This belly keeps rain and dust off a quadcopter's battery and wiring and carries no flight load but the pack's push on its door. From the body's centre (x, y, z in mm), the octagonal plate above it is 173 across wide faces and 201 across corners, underside at z -16, with M2.5 threads on the diagonals at radius 94, z -20; an 86 x 34 pack, base at -53.5, slides in through the +y face, whose door has M3 screws at (±50.5, -36.6) and three wedges, at x -20, 0 and 20, that prop the opening's top edge; 12 mm legs start at (±72.1, ±46, -16), splayed 10° outward, in brackets that end 24 down the legs and press on the ring seals, and their hex-key lines, at 45° to the legs, pass (±79.7, ±10.1, -59.2); 4.2 mm posts descend at x ±25, y -44 and 6, to a camera mount 83 across that reaches up to z -63; its loom needs a slack turn at (0, -19) and a 6 x 12 socket at (50, 0); antenna jacks, 6.35 mm, sit at (80.5, 31) and (-80.5, -31). We need 100 a year.

So many openings at odd angles, in 100 shells a year, call for sintered PA12, painted, with a 1.4 mm wall.

Four corner bosses take the screws. Each has two stops, 1 mm high, that land on the plate, so a 1.5 mm sponge gasket is squeezed to 1 mm and no further.

The door opening is 89 x 34.8 mm and leaves only 2.2 mm of shell above it. That strip would bow away from the gasket, so it becomes a lintel 11 mm deep that runs from corner boss to corner boss. That is not enough by itself: a steady push of about 0.1 N/mm from the sponge would still bow it by 0.1 x 89⁴ / (384 x 1700 x 9.8) = 1 mm between firm ends, twice the gasket's squeeze. The door's three wedges therefore prop it, and the gasket seals there only while the door is shut.

The belly's flat lies at z -64. A recess 90 mm across and 3 mm deep gives the camera mount 2 mm of clearance, and a deeper one, 36 mm across, takes the loom's turn. Sleeves round the legs carry ring seals, flat bosses seat the antenna jacks, and a round 8 mm hole in the flat drains what gets in. A slot 0.8 mm wide could stay open in flight, but surface tension holds about 2 x 0.072 / (1000 x 9.81 x 0.0008) = 0.018 m of water over so narrow a slot, and the pack's base is only 9 mm above the belly's floor. Over the hole it holds no more than 4 x 0.072 / (1000 x 9.81 x 0.008) = 0.004 m. A rubber plug that snaps into the hole keeps rain and dust out; it is pulled after each wet flight, and put back when the belly has drained.

The part in CadQuery (millimetres):

```python
"""Lower shell."""

import math
import cadquery as cq

WAIST_Z = 230  # arm axes above the ground
ARM_ANGLES = (45, 135, 225, 315)
M25_CLEAR = 2.9
INSERT_D, INSERT_L = 4, 4  # M3 heat-set insert
BOND = 0.1  # glue line
BODY_HALF, CORNER_R, CORNER_FILLET, EDGE_FILLET = 87, 101, 4, 3
SHELL_WALL, RIM_W, RIM_H = 1.4, 2.2, 2
BAND_HALF = 17
ROOF = ((0, 60.5), (30, 60), (60, 57.5), (87, 52.5), (106, 44.5))  # radius, height
BELLY_Z, BELLY_FLAT_R, BELLY_T = -64, 55, 1.5
BELLY = ((BELLY_FLAT_R, BELLY_Z), (87, -60.5), (106, -53))
SHELL_SCREW_Z = 20
SHELL_NOTCH_W = 5
SHELL_NOTCH_DEPTH = 3
SHELL_BOSS_W, SHELL_BOSS_H, SHELL_STOP = 20, 7.5, (2.4, 3)
SHELL_HOLE_LIFT = 0.15  # takes up the screws' play, so that they keep the shell on its stops
GASKET_GAP = 1
BELLY_DRAIN_D, BELLY_DRAIN_AT = 8, (0, 40)  # wide enough for water to fall through; a rubber plug shuts it in flight
RING_SEAL_GAP = 2.05
DOOR_HALF, DOOR_TOP, DOOR_SILL = 44.5, -19.2, -54  # battery door in the far face
DOOR_LAP = 2.2
DOOR_SCREW_X = 50.5
DOOR_SCREW_Z = (DOOR_TOP + DOOR_SILL) / 2
DOOR_FRAME_DEPTH = 7
LINTEL_DEPTH = 11
TETHER_D = 1
TETHER_Z = -49.5
TETHER_EYE = (54, 77.5)
SMA_HOLE = 6.5
SMA_AF = 8
SMA_WALL = 3
ANTENNA_D = 10
MESH_ANTENNA_AT = (80.5, 31, -62.5)
PLATE_T = 1.5
GAP_HALF = 14.5
DECK_Z = GAP_HALF + PLATE_T
SOCKET_R = 94
LEG_D = 12
LEG_SPLAY = 10
LEG_Y = 46
SKID_X = 108.5
TEE_D = 15
SKID_Z = TEE_D / 2
LEG_RUN = (WAIST_Z - DECK_Z - SKID_Z) / math.cos(math.radians(LEG_SPLAY))  # skid axis to lower plate
LEG_TOP_X = SKID_X - LEG_RUN * math.sin(math.radians(LEG_SPLAY))
BRACKET_H = 24
LEG_GROOVE_DEPTH = 2.4
LEG_GROOVE_Z = -14  # root of the groove that the set screw enters, from the lower plate
LEG_SEAL_D, KEY_WAY_D, KEY_PLUG, KEY_PLUG_AT = 17, 4, (6, 1.5, 5), 44  # blanking plug: head, its height, shank; from the set screw's tip
YAW_Y = -19
HANGER_PITCH = 50
HANGER_RECESS = (90, 3)
POST_HOLE = 7
PAYLOAD_AT = (50, 0)
PAYLOAD_SOCKET = (6, 12, 8)
LOOM_RECESS_D, LOOM_RECESS_TOP = 36, -57.5  # room for the loom's slack turn


def facing(origin, way, x):
    """A place whose z points along way."""
    return cq.Location(cq.Plane(cq.Vector(*origin), cq.Vector(*x), cq.Vector(*way)))


def rods(places, radius, bottom, top):
    """A cylinder along z at each place."""
    tools = cq.Workplane("XY")
    for place in places:
        tools = tools.add(cq.Workplane(cq.Plane(place)).workplane(offset=bottom).circle(radius).extrude(top - bottom))
    return tools


def octagon(inset=0):
    """The body's plan: four wide faces and four corner faces."""
    h = BODY_HALF - inset
    c = (CORNER_R - inset) * math.sqrt(2) - h
    points = [(h, c), (c, h), (-c, h), (-h, c), (-h, -c), (-c, -h), (c, -h), (h, -c), (h, c)]
    return cq.Sketch().polygon(points).vertices().fillet(max(CORNER_FILLET - inset, 1))


def octagon_prism(z, height, inset=0):
    return cq.Workplane("XY", origin=(0, 0, z)).placeSketch(octagon(inset)).extrude(height)


GEAR_TOP = cq.Location((LEG_TOP_X, 0, -DECK_Z), (0, -LEG_SPLAY, 0))  # z up along the legs, from the lower plate
GEAR_SIDES = [cq.Location((0, 0, 0), (0, 0, a)) * GEAR_TOP for a in (0, 180)]
FLANK = LEG_GROOVE_DEPTH / 2
LEG_LOCKS = [facing((0, s * (LEG_Y - LEG_D / 2 + FLANK), LEG_GROOVE_Z + FLANK), (0, -s, -1), (1, 0, 0)) for s in (1, -1)]
LEG_SLEEVES = [gear * cq.Location((0, s * LEG_Y, -BRACKET_H - RING_SEAL_GAP)) for gear in GEAR_SIDES for s in (1, -1)]
KEY_WAYS = [gear * lock * cq.Location((0, 0, KEY_PLUG_AT)) for gear in GEAR_SIDES for lock in LEG_LOCKS]
MESH_ANTENNAS = [(s * MESH_ANTENNA_AT[0], s * MESH_ANTENNA_AT[1], MESH_ANTENNA_AT[2]) for s in (1, -1)]


def is_eave(edge):
    c = edge.Center()
    return abs(c.z) > 40 and math.hypot(c.x, c.y) > BELLY_FLAT_R + 25


def shell_form(side, inset=0):
    """The outside of the upper (1) or lower (-1) shell; with an inset, the room in it."""
    crown = [(r, z - side * inset * 1.05) for r, z in (ROOF if side > 0 else BELLY)]
    return (
        cq.Workplane("XZ")
        .spline(crown, tangents=[(1, 0), (1, -0.5 * side)])
        .lineTo(crown[-1][0], 0)
        .lineTo(0, 0)
        .lineTo(0, crown[0][1])
        .close()
        .revolve(360, (0, 0, 0), (0, 1, 0))
        .intersect(octagon_prism(side * (BAND_HALF - inset), side * 60, inset))
        .edges()
        .filter(is_eave)
        .fillet(EDGE_FILLET - inset)
    )


def shell_blank(side):
    """A hollow shell with its rim and four corner bosses, which press the gasket behind the notches, land on two stops each, and take the screws that enter the M2.5 threads at radius 94."""
    rim = octagon_prism(side * BAND_HALF, side * RIM_H, SHELL_WALL / 2).cut(
        octagon_prism(side * BAND_HALF, side * RIM_H, RIM_W)
    )
    blank = shell_form(side).cut(shell_form(side, SHELL_WALL)).union(rim)

    wall, top = CORNER_R - SHELL_WALL / 2, BAND_HALF + SHELL_BOSS_H
    outline = ((SOCKET_R, top), (SOCKET_R, BAND_HALF + 0.5), (SOCKET_R + 0.5, BAND_HALF), (wall, BAND_HALF), (wall, top))
    boss = cq.Workplane("XZ").polyline([(r, side * z) for r, z in outline]).close().extrude(SHELL_BOSS_W / 2, both=True)
    stop_y = (SHELL_BOSS_W - SHELL_STOP[1]) / 2
    stops = (
        cq.Workplane("XY", origin=(0, 0, side * BAND_HALF))
        .pushPoints([(SOCKET_R + 2, stop_y), (SOCKET_R + 2, -stop_y)])
        .rect(*SHELL_STOP)
        .extrude(-side * GASKET_GAP)
    )
    notch = (
        cq.Workplane("YZ", origin=(CORNER_R, 0, side * (SHELL_SCREW_Z - SHELL_NOTCH_W / 2)))
        .slot2D(2 * SHELL_NOTCH_W, SHELL_NOTCH_W, 90)
        .extrude(-SHELL_NOTCH_DEPTH)
    )
    screw = (
        cq.Workplane("YZ", origin=(CORNER_R, 0, side * (SHELL_SCREW_Z + SHELL_HOLE_LIFT)))
        .circle(M25_CLEAR / 2)
        .extrude(-(CORNER_R - SOCKET_R + 1))
    )
    axis = ((0, 0, 0), (0, 0, 1))
    for a in ARM_ANGLES:
        blank = blank.union(boss.rotate(*axis, a)).union(stops.rotate(*axis, a))
    for a in ARM_ANGLES:
        blank = blank.cut(notch.rotate(*axis, a)).cut(screw.rotate(*axis, a))
    return blank


def door_opening(grow=0):
    return (
        cq.Sketch()
        .rect(2 * (DOOR_HALF + grow), DOOR_TOP - DOOR_SILL + 2 * grow)
        .vertices()
        .fillet(2 + grow)
    )


def belly_bosses():
    """Sleeves that carry the legs' seals, the seats of the plugs in the ways for the hex key, and the wall of the gimbal's recess.."""
    return (
        cq.Workplane("XY", origin=(0, YAW_Y, BELLY_Z))
        .circle(HANGER_RECESS[0] / 2 + SHELL_WALL)
        .extrude(HANGER_RECESS[1] + BELLY_T)
        .union(rods(LEG_SLEEVES, LEG_SEAL_D / 2, -30, 0))
        .union(rods(KEY_WAYS, KEY_PLUG[0] / 2 + 0.3 + SHELL_WALL, -KEY_PLUG[2], 20 - KEY_PLUG[2]))
        .intersect(shell_form(-1, SHELL_WALL / 2))
    )


shell = shell_blank(-1)

# flat bosses of the antenna jacks, with their holes and hexagon pockets
antennas = [facing(p, (0, 0, -1), (0, 1, 0)) for p in MESH_ANTENNAS]
shell = shell.union(rods(antennas, ANTENNA_D / 2 + 1, -SMA_WALL - 2, 0))
shell = shell.cut(rods(antennas, SMA_HOLE / 2, -SMA_WALL, SMA_WALL))
for place in antennas:
    pocket = (
        cq.Workplane(cq.Plane(place))
        .workplane(offset=-SMA_WALL)
        .polygon(6, (SMA_AF + 0.3) / math.cos(math.radians(30)))
        .extrude(-4)
    )
    shell = shell.cut(pocket)

shell = (
    shell.union(belly_bosses())
    .cut(rods(LEG_SLEEVES, LEG_D / 2 + 0.3, -40, 0))
    .cut(rods(KEY_WAYS, KEY_WAY_D / 2, -KEY_PLUG[2] - 1, KEY_PLUG[2] + 1))
    .cut(rods(KEY_WAYS, KEY_PLUG[0] / 2 + 0.3, 0, 15))
)


def loom_recess(wall):
    return (
        cq.Workplane("XY", origin=(0, YAW_Y, BELLY_Z))
        .circle(LOOM_RECESS_D / 2 + wall)
        .extrude(LOOM_RECESS_TOP - BELLY_Z + wall)
    )


def payload_seat(wall):
    return (
        cq.Workplane("XY", origin=(*PAYLOAD_AT, BELLY_Z))
        .rect(*[v + 2 * (wall + BOND) for v in PAYLOAD_SOCKET[:2]])
        .extrude(PAYLOAD_SOCKET[2] / 2)
    )


# room for the loom's slack, and the payload socket's seat
shell = shell.union(loom_recess(SHELL_WALL)).union(payload_seat(SHELL_WALL))
shell = shell.cut(loom_recess(0)).cut(payload_seat(0))

hanger_recess = cq.Workplane("XY", origin=(0, YAW_Y, BELLY_Z)).circle(HANGER_RECESS[0] / 2).extrude(HANGER_RECESS[1])
posts = (
    cq.Workplane("XY", origin=(0, YAW_Y, BELLY_Z))
    .rarray(HANGER_PITCH, HANGER_PITCH, 2, 2)
    .circle(POST_HOLE / 2)
    .extrude(HANGER_RECESS[1] + BELLY_T)
)
drain = (
    cq.Workplane("XY", origin=(*BELLY_DRAIN_AT, BELLY_Z))
    .circle(BELLY_DRAIN_D / 2)
    .extrude(HANGER_RECESS[1] + BELLY_T)
)
shell = shell.cut(hanger_recess).cut(posts).cut(drain)

# the eye for the door's cord
eye_length = BODY_HALF - SHELL_WALL / 2 - TETHER_EYE[1] + 2
eye = (
    cq.Workplane("YZ", origin=(*TETHER_EYE, TETHER_Z))
    .moveTo(eye_length / 2 - 2, 0)
    .rect(eye_length, 4)
    .moveTo(0, 0)
    .circle(TETHER_D)
    .extrude(-3)
)
shell = shell.union(eye)

# a deep lintel from corner boss to corner boss
lintel = octagon_prism(DOOR_TOP, DOOR_LAP, SHELL_WALL / 2).intersect(
    cq.Workplane("XY", origin=(0, BODY_HALF, DOOR_TOP)).box(2 * BODY_HALF, 2 * LINTEL_DEPTH, 2 * BAND_HALF)
)
shell = shell.union(lintel)

# a flat land for the door's gasket
door_at = (0, BODY_HALF, DOOR_SCREW_Z)
door_screws = [(DOOR_SCREW_X, 0), (-DOOR_SCREW_X, 0)]
land = cq.Workplane("XZ", origin=door_at).placeSketch(door_opening(DOOR_LAP)).extrude(DOOR_FRAME_DEPTH)
insert_bosses = (
    cq.Workplane("XZ", origin=(0, BODY_HALF - SHELL_WALL / 2, DOOR_SCREW_Z))
    .pushPoints(door_screws)
    .circle(INSERT_D)
    .extrude(7)
)
insert_holes = cq.Workplane("XZ", origin=door_at).pushPoints(door_screws).circle(INSERT_D / 2).extrude(INSERT_L + 2.5)
opening = cq.Workplane("XZ", origin=door_at).placeSketch(door_opening()).extrude(DOOR_FRAME_DEPTH)
shell = shell.union(land).union(insert_bosses).cut(insert_holes).cut(opening)

result = shell
```
